This is the left side of a tracked robot's front half, which swings about a hinge. Positions are from the hinge axis, forward and up.

- Hinge: a bronze bush, 16 mm seat.
- Nose axle's M4 screw: 254 forward, 48 up. The axle is an eccentric, with its centre at 256 / 45. Its belt pulls 160 N rearward, 28 mm outside the plate.
- Roller axles' M4 screws: 87 / 5 and 172.5 / 20.
- Two 12 mm cross bars butt on the inner face, centred at 117.3 / 44.1 and 206.4 / 31.6. Each has two M3 threads: one 2.3 rearward and 3 above centre, the other opposite.
- A nose angle lies on a level seat 61 up. Its M3 screws are 252 and 268 forward, 14 inboard of the inner face.
- A cable clip's M3 screw: same level, 2 forward, 17 inboard.
- The rear half's plate, 3 mm thick, swings 1 mm inside this one around the hinge.
- Ground lies 35 below the line from hinge to nose axle.
- One a year.

Most neighbours want a flat upright plate, but the nose angle and the clip want a level seat. One folded sheet gives both: 3 mm 5052, laser-cut and bent, with the bush's seat reamed.

The lower edge follows the line between the axles, 24 mm below it, so the plate is a wedge, deep at the hinge and shallow at the nose.

The belt pulls outside the plate and bends it sideways. At the axle's hole the flat part alone would see 160 x 29.5 / 44 mm³, about 110 MPa. The top edge is therefore folded inward as a rail 28 mm wide, which stiffens it and carries the nose angle on two M3 threads.

The fold stops 20 mm ahead of the hinge. From there the rail runs on free, 2.5 mm inside the rear half's plate, as far as the clip.

The bars' holes are countersunk, so that the screws locate the bars.

The part in FreeCAD (millimetres):

```python
"""Left front plate. Origin on the hinge axis; x runs along the rail, which is folded inward. Forward is -x, up is y, and the inner face lies on z = 0."""

import math
import FreeCAD as App
import Part
from FreeCAD import Vector

TILT = 18  # nose up
PLATE, SHEET, THIN = 3, 2, 1.5
BEND_R = {PLATE: 4, SHEET: 2, THIN: 1.5}
FRONT_BAR = 12
CLEAR = {2: 2.2, 3: 3.4, 4: 4.5}
SINK_D = 6.72  # ISO 10642 M3
SPAN = 260
AXLE_Z = 35
BELT_PITCH = 5
PULLEY_TEETH = 40
PITCH_R = BELT_PITCH * PULLEY_TEETH / (2 * math.pi)
BELT_LAND = 0.38
BELT_TOOTH = 1.2
ROLLER_D = 40
ROLLER_DROP = PITCH_R - BELT_LAND - BELT_TOOTH - ROLLER_D / 2 - 0.03
FRONT_ROLLER_U = (SPAN / 3, 2 * SPAN / 3)
THROW = 3.5
THROW_SET = 65
KEEL = 24  # the lower edge, below the line between the axles
FRONT_IN = 111
RAIL_SLOPE, RAIL_TOP, RAIL_W = 8, 61, 28
RAIL_FRONT, RAIL_REAR, FRONT_TAIL = -277, 5, 26
RAIL_FOLD_END, RAIL_RELIEF = -20, 2.5  # from here on the rail is free, and passes inside the rear plate
RAIL_CLIP = (-2, 94)
NOSE_SCREW_X, NOSE_SCREW_Y = (-268, -252), 97
HINGE_BUSH_D = 16
FLOOR_Z = 101
FRONT_BAR_X = (-200, -110)
FRONT_BAR_SCREWS = ((-2.7, -2.7), (2.7, 2.7))  # countersunk, so that they locate the bars


def polar(r, angle):
    return r * math.cos(math.radians(angle)), r * math.sin(math.radians(angle))


def spun(x, y, angle):
    """The point x, y turned anticlockwise about the origin."""
    c, s = polar(1, angle)
    return x * c - y * s, x * s + y * c


def bend_out(t):
    """From the start of a right-angled bend to the outside of its flange."""
    return BEND_R[t] + t


FRONT_BAR_ENDS = [spun(x + u, FLOOR_Z - FRONT_BAR / 2 - AXLE_Z + v, RAIL_SLOPE) for x in FRONT_BAR_X for u, v in FRONT_BAR_SCREWS]
NOSE_AXLE_AT = spun(polar(THROW, THROW_SET)[0] - SPAN, polar(THROW, THROW_SET)[1], RAIL_SLOPE - TILT)  # its screw
FRONT_ROLLERS_AT = [spun(-u, -ROLLER_DROP, RAIL_SLOPE - TILT) for u in FRONT_ROLLER_U]


def outline(*points):
    """A polygon; a third number rounds that corner."""
    corners = [Vector(p[0], p[1], 0) for p in points]
    turns = []
    for i, (x, y, *radius) in enumerate(points):
        corner = corners[i]
        if radius:
            r = radius[0]
            back = (corners[i - 1] - corner).normalize()
            on = (corners[(i + 1) % len(corners)] - corner).normalize()
            half = back.getAngle(on) / 2
            start = corner + back * (r / math.tan(half))
            middle = corner + (back + on).normalize() * (r / math.sin(half) - r)
            end = corner + on * (r / math.tan(half))
            turns.append((start, middle, end))
        else:
            turns.append((corner,))
    edges = []
    for i, turn in enumerate(turns):
        edges.append(Part.LineSegment(turns[i - 1][-1], turn[0]).toShape())
        if len(turn) == 3:
            edges.append(Part.Arc(*turn).toShape())
    return Part.Face(Part.Wire(edges))


def holes(d, points):
    return [Part.makeCylinder(d / 2, PLATE, Vector(x, y, 0)) for x, y in points]


top, slant = RAIL_TOP - bend_out(PLATE), RAIL_SLOPE - TILT
width = RAIL_W - bend_out(PLATE)


def keel(x):
    return x, x * math.tan(math.radians(slant)) - KEEL / polar(1, slant)[0]


plate = outline((RAIL_FRONT, top), (*keel(RAIL_FRONT), 18), (*keel(FRONT_TAIL), 21), (FRONT_TAIL, RAIL_TOP, 4), (RAIL_FOLD_END + PLATE, RAIL_TOP, 2),
                (RAIL_FOLD_END + PLATE, top - PLATE, 1.4), (RAIL_FOLD_END, top - PLATE, 1.4), (RAIL_FOLD_END, top)).extrude(Vector(0, 0, PLATE))
plate = plate.cut(holes(HINGE_BUSH_D, [(0, 0)]))
plate = plate.cut(holes(CLEAR[4], FRONT_ROLLERS_AT + [NOSE_AXLE_AT]))
plate = plate.cut(holes(CLEAR[3], FRONT_BAR_ENDS))
sink_depth = (SINK_D - CLEAR[3]) / 2
plate = plate.cut([Part.makeCone(CLEAR[3] / 2, SINK_D / 2, sink_depth, Vector(x, y, PLATE - sink_depth)) for x, y in FRONT_BAR_ENDS])

section = Part.Face(Part.makePolygon([
    Vector(RAIL_FRONT, top, 0),
    Vector(RAIL_FOLD_END, top, 0),
    Vector(RAIL_FOLD_END, top, PLATE),
    Vector(RAIL_FRONT, top, PLATE),
    Vector(RAIL_FRONT, top, 0),
]))
bend = section.revolve(Vector(0, top, -BEND_R[PLATE]), Vector(-1, 0, 0), 90)

# The rail is drawn flat, with y leading on from the bend
rail = outline((RAIL_FRONT, 0), (RAIL_FOLD_END, 0), (RAIL_FOLD_END, RAIL_RELIEF, 1.4), (RAIL_REAR, RAIL_RELIEF, 3), (RAIL_REAR, width, 3), (RAIL_FRONT, width, 3)).extrude(Vector(0, 0, PLATE))
rail = rail.cut(holes(3, [(x, FRONT_IN - BEND_R[PLATE] - NOSE_SCREW_Y) for x in NOSE_SCREW_X]))
rail = rail.cut(holes(CLEAR[3], [(RAIL_CLIP[0], FRONT_IN - BEND_R[PLATE] - RAIL_CLIP[1])]))
flange = App.Placement(Vector(0, top + BEND_R[PLATE], -BEND_R[PLATE]), App.Rotation(Vector(1, 0, 0), -90))
rail = rail.transformed(flange.toMatrix())

result = plate.multiFuse([bend, rail]).removeSplitter()
Part.show(result)
```
